The canopy over the robot's electronics needs its left side. Coordinates in mm: x left of the middle, y back from the bow, z up from the ground.

- Hood, 2 mm steel: its edge runs from (400, 375, 703) to (375, 1090, 978), then level to (375, 1335, 978).
- Back panel, at y = 1335: its edge runs (375, 978), (440, 942), (467, 753) in x and z.
- Deck below: it rises 3° to the rear, from z = 703 at the front tip. Leave a small gap above it.
- Two hold-down cleats outside the foot, at y = 580 and 1180. Their upright leaves lean in by 8° and stand at about x = 505.
- A side lamp high up at y = 1190: two M5 screws 124 apart along y, with its cable between them.

Heat, spray and knocks from debris. The canopy lifts off whole. 60 a year.

The cleats fix the main wall: a flat face near x = 505, leaning in by 8°. From it the sheet has to reach a narrow front tip, the hood's edge and a narrower back. I do that with three more flat facets, each folded from the main wall.

So the flank is one blank of 2 mm DC01 with three bends, laser-cut and folded. Four separate plates would need five welded seams and a jig; this leaves two short seams, where the upper facet meets the front and rear ones. Where two bends run into one corner the metal would tear or bulge, so I cut a 3 mm radius relief at both such corners.

The upper facet slopes 29° and is about 115 mm wide, enough for the lamp's foot. It has two 6.4 mm holes for clinch nuts and a 10 mm hole for the cable. Hood, back and cleats are welded on, and the canopy is coated as one piece.

The front cleat decides where the main wall's foot begins. Its upright leaf is 32 mm wide and 24 mm high, and needs flat wall behind all of it to be welded to. If the foot began at y = 560, the front bend would run so low at y = 580 that only about 6 mm of flat wall stood behind the leaf's middle, and almost none at its front edge. So I begin it at y = 480: the flat wall is then about 33 mm high behind the leaf's middle and 27 mm at its front edge. The upper facet takes its slope from the back panel's edge, and the front bend meets it at about y = 1028.

CAD program (FreeCAD, mm):

```python
"""Left flank."""

import math
import FreeCAD as App
import Part
from FreeCAD import Vector

X, Y, Z = Vector(1, 0, 0), Vector(0, 1, 0), Vector(0, 0, 1)
CLINCH_HOLE = {5: 6.4, 6: 8.7}
SKIN = 2
BODY_FRONT = 252
DECK_FRONT, DECK_RISE = 694, 3
ROOF, CANOPY_REAR, CANOPY_HALF, CANOPY_LEAN, CANOPY_CORNER = 978, 1335, 505, 8, 1205
PRONG_TIP = (400, 375)
FLANK_FOOT = 480  # far enough forward for flat wall behind the whole front cleat
RIDGE = (375, 1090)
BACK_EDGE = (440, 942)  # x and z of the back panel's upper corner
SIDE_LAMP_Y, SIDE_LAMP_SCREWS = 1190, 62


# A plane is a pair: a point on it and its unit normal.
def through(a, b, c):
    """The plane through three points, facing up and outward."""
    normal = (b - a).cross(c - a).normalize()
    return a, normal if normal.dot(Vector(1, 0, 1)) > 0 else -normal


def meet(*planes):
    """The corner where three planes meet."""
    a, b, c = [normal for origin, normal in planes]
    u, v, w = [normal.dot(origin) for origin, normal in planes]
    return (b.cross(c) * u + c.cross(a) * v + a.cross(b) * w) * (1 / a.dot(b.cross(c)))


def x_is(x):
    return X * x, X


def y_is(y):
    return Y * y, Y


def facet(points):
    return Part.Face(Part.makePolygon(points + points[:1]))


def folded(facets, thickness, toward, folds, reliefs=()):
    """Bent sheet from the flat, convex facets of one of its faces. The metal lies on the first facet's side `toward`.
    folds: pairs of facets with a bend between them; other shared edges are left as seams to weld.
    reliefs: corners where two bends meet, which are cut away."""
    radius, seam = thickness, 0.25
    rims = [list(zip(f, f[1:] + f[:1])) for f in facets]
    windings = [sum((a.cross(b) for a, b in rim), Vector()).normalize() for rim in rims]
    normals = {0: windings[0] * math.copysign(1, windings[0].dot(toward))}
    faces, bends = [facet(f) for f in facets], []

    def shared(i, j):
        for a, b in rims[i]:
            for c, d in rims[j]:
                if min((a - c).Length + (b - d).Length, (a - d).Length + (b - c).Length) < 1e-4:
                    return a, b, windings[i].cross(b - a).normalize(), windings[j].cross(d - c).normalize()
        return None

    def set_back(i, a, b, inward, depth):
        past = (b - a).normalize() * 100
        strip = facet([a - past - inward, b + past - inward, b + past + inward * depth, a - past + inward * depth])
        faces[i] = faces[i].cut(strip).Faces[0]

    for i, j in folds:
        a, b, into_i, into_j = shared(i, j)
        normals[j] = into_j.cross(into_i.cross(normals[i]))
        angle = normals[i].getAngle(normals[j])
        inside = into_j.dot(normals[i]) > 0
        depth = (radius + thickness * inside) * math.tan(angle / 2)
        set_back(i, a, b, into_i, depth)
        set_back(j, a, b, into_j, depth)
        reach = radius + thickness if inside else -radius
        bends.append((i, j, (b - a).normalize(), a + into_i * depth, a + into_j * depth, math.degrees(angle), reach))

    for i in range(len(facets)):
        for j in range(i):
            edge = shared(i, j)
            if edge and (i, j) not in folds and (j, i) not in folds:
                a, b, into_i, into_j = edge
                set_back(i, a, b, into_i, seam)
                set_back(j, a, b, into_j, seam)

    for corner in reliefs:
        for i, f in enumerate(facets):
            if corner in f:
                circle = Part.makeCircle(1.5 * thickness, corner, normals[i])
                faces[i] = faces[i].cut(Part.Face(Part.Wire(circle))).Faces[0]

    solids = [face.extrude(normals[i] * thickness) for i, face in enumerate(faces)]
    for i, j, along, start_i, start_j, angle, reach in bends:
        # the bend runs only where both of its facets reach it
        spans = []
        for k, start in ((i, start_i), (j, start_j)):
            offsets = [v.Point - start for v in faces[k].Vertexes]
            spans.append([o.dot(along) for o in offsets if o.cross(along).Length < 1e-4])
        p = start_i + along * max(map(min, spans))
        q = start_i + along * min(map(max, spans))
        edge = facet([p, q, q + normals[i] * thickness, p + normals[i] * thickness])
        solids.append(edge.revolve(p + normals[i] * reach, normals[i].cross(normals[j]), angle))
    return solids[0].multiFuse(solids[1:], 1e-5).removeSplitter()


DECK = (Vector(0, BODY_FRONT, DECK_FRONT), App.Rotation(X, DECK_RISE).multVec(Z))  # the underside
CANOPY_FOOT = (DECK[0] + DECK[1] * (SKIN + 0.3), DECK[1])
FLANK = (Vector(CANOPY_HALF, 0, 710), App.Rotation(Y, -CANOPY_LEAN).multVec(X))
TIP = meet(CANOPY_FOOT, x_is(PRONG_TIP[0]), y_is(PRONG_TIP[1]))
PEAK = Vector(RIDGE[0], RIDGE[1], ROOF)
HEEL = meet(CANOPY_FOOT, FLANK, y_is(FLANK_FOOT))
BEVEL = through(PEAK, Vector(BACK_EDGE[0], CANOPY_REAR, BACK_EDGE[1]), PEAK + Y)
KNEE = meet(through(TIP, HEEL, PEAK), FLANK, BEVEL)
CREASE = [meet(FLANK, y_is(CANOPY_CORNER), plane) for plane in (CANOPY_FOOT, BEVEL)]
QUARTER = through(CREASE[0], CREASE[1], CREASE[0] + Vector(-32, CANOPY_REAR - CANOPY_CORNER, 0))
TAIL = [
    meet(QUARTER, y_is(CANOPY_REAR), CANOPY_FOOT),
    meet(QUARTER, y_is(CANOPY_REAR), BEVEL),
    Vector(RIDGE[0], CANOPY_REAR, ROOF),
]
SIDE_LAMP = meet(BEVEL, y_is(SIDE_LAMP_Y), x_is(432)) + BEVEL[1] * SKIN

flank = folded(
    [
        [HEEL, CREASE[0], CREASE[1], KNEE],
        [TIP, HEEL, KNEE, PEAK],
        [KNEE, CREASE[1], TAIL[1], TAIL[2], PEAK],
        [CREASE[0], TAIL[0], TAIL[1], CREASE[1]],
    ],
    SKIN, X, [(0, 1), (0, 2), (0, 3)], reliefs=[KNEE, CREASE[1]])

# side lamp: two screws and the cable between them
depth = 3
for y, diameter in ((-SIDE_LAMP_SCREWS, CLINCH_HOLE[5]), (0, 10), (SIDE_LAMP_SCREWS, CLINCH_HOLE[5])):
    base = SIDE_LAMP + Y * y - BEVEL[1] * depth
    flank = flank.cut(Part.makeCylinder(diameter / 2, 2 * depth, base, BEVEL[1]))

result = flank
Part.show(result)
```
